Three of these rails tie together the two side frames of a cabinet stand and stop it leaning sideways. That makes 3,000 a year.

The frames are 30 x 40 mm tube, with inner faces 1,040 mm apart. Two rails sit at the rear, centred 167 and 530 mm above the floor. The third crosses at mid-depth, centred 100 mm up. The rear pair is also joined at mid-length by a 30 mm square steel post.

Each end receives a steel plate 25.8 x 35.8 x 10 mm, long side upright, flush with the end. An M10 screw through the frame threads into it and pulls the rail tight against the frame.

The worst sideways force is on a 10° slope: (190 kg x 9.81 + 230 N) x sin 10° = 364 N, acting 630 mm above the floor. The stand is wiped with 70% ethanol at 10 to 35 °C.

A rail that is bolted at its ends and resists leaning needs square ends and bending stiffness in the upright direction. I use 30 x 40 x 2 mm S235 tube with the 40 mm side upright, sawn square to 1,040 mm. It is powder coated after the end plates are welded in.

The bore is 26 x 36 mm, which leaves 0.1 mm round each threaded plate, a gap that a weld closes easily. Because the threads are in those plates, the tube itself needs no holes, and one piece serves all three positions.

For strength I let a single rail take the whole sideways load. The moment is 364 x 0.63 = 229 N m, or 115 N m at each end. The section modulus is about 2,800 mm³, so the stress is 115,000 / 2,800 = 41 MPa. With three rails sharing the load it is lower.

The part in build123d (millimetres):

```python
"""Cross rail. Its length runs along Z and its 40 mm side along Y, which is upright in the stand; the origin is the rail's centre."""

from build123d import *

ON = (Align.CENTER, Align.CENTER, Align.MIN)
SIDES = (-1, 1)
WIDTH = 1100
TUBE_W, TUBE_H, TUBE_WALL, TUBE_R = 30, 40, 2, 3
SPAN = WIDTH - 2 * TUBE_W


def inset(size, rim):
    return size[0] - 2 * rim, size[1] - 2 * rim


length = SPAN
holes = ()
mitred = False
height = TUBE_H

with BuildPart() as part:
    with BuildSketch():
        RectangleRounded(TUBE_W, height, TUBE_R)
        RectangleRounded(*inset((TUBE_W, height), TUBE_WALL), TUBE_R - TUBE_WALL, mode=Mode.SUBTRACT)
    extrude(amount=length / 2, both=True)
    for end in SIDES if mitred else ():
        split(bisect_by=Plane((0, height / 2, end * length / 2), z_dir=(0, 1, -end)))
    for spot, along, d, depth in holes:
        with Locations(Plane(spot, z_dir=along)):
            Cylinder(d / 2, depth, align=ON, mode=Mode.SUBTRACT)

result = part.part
```
